- Front side of an open oil tray round a granite slab. Heights count from the top of the steel flange it stands on.
- The tray is 800 mm square outside. Its two side walls butt against this wall's inner face.
- The slab's side is 19 mm behind the tray's outer face.
- A plate slides above, its underside at 168 mm. A rubber trim on the wall's upper edge adds 3 mm.
- Oil leaves through an R 3/8 fitting, 180 mm left of the middle at 18 mm. It screws in 10 mm. A 36 mm square pad, 5 mm thick, backs the wall there.
- Two spare M5 threads at 18 mm, 103 and 184 mm right of the middle.
- Warm mineral oil at no pressure; it must not leak.
- 25 a year.

A tray wall under a few centimetres of oil carries almost no load, so welding and threads decide its thickness. I use 5 mm S235, laser cut flat, 800 mm long. It runs the full width and the side walls butt against it, which gives plain corner seams. It also leaves 14 mm between wall and stone.

At 153 mm high, with 3 mm of trim, it stays 12 mm below the sliding plate.

Five millimetres is too short for the return fitting's taper thread. With the pad behind it, the Rp 3/8 port has 10 mm, as long as the fitting's screwed end. At 18 mm up, the 36 mm pad stands on the flange, which locates it for welding. The port and the spare M5 holes are threaded after welding, because the heat would distort finished threads.

The part in FreeCAD (millimetres):

```python
"""Front wall, drawn lying flat: y runs up from the top of the flange, z out of the tray.

RIM_Z and the heights of the holes count from the floor, 219 below the top of the flange.
"""

import FreeCAD as App
import Part
from FreeCAD import Vector

RP_3_8 = (16.66, 1.337)
FLOOR_T = 50
SHELL_H = 140
DECK_T = 25
LAND_CUT = 1
DECK_Z = FLOOR_T + SHELL_H
SUMP_Z = DECK_Z + DECK_T
LAND_Z = SUMP_Z - LAND_CUT
MOAT, MOAT_T, RIM_Z = 800, 5, 372
RETURN_AT = (-180, 237)  # the pump draws here, 20 under the running oil level
BLANKS_FRONT = [(103, 237), (184, 237)]  # sealed screws in spare tapped holes
WALL_Z = LAND_Z + MOAT_T
WALL_H = RIM_Z - WALL_Z
WALL_HOLES = {RP_3_8[0]: [RETURN_AT], 5: BLANKS_FRONT}  # diameter: places

wall = Part.makeBox(MOAT, WALL_H, MOAT_T, Vector(-MOAT / 2, 0, 0))
for d, places in WALL_HOLES.items():
    for u, z in places:
        wall = wall.cut(Part.makeCylinder(d / 2, MOAT_T, Vector(u, z - WALL_Z, 0)))

result = wall
Part.show(result)
```
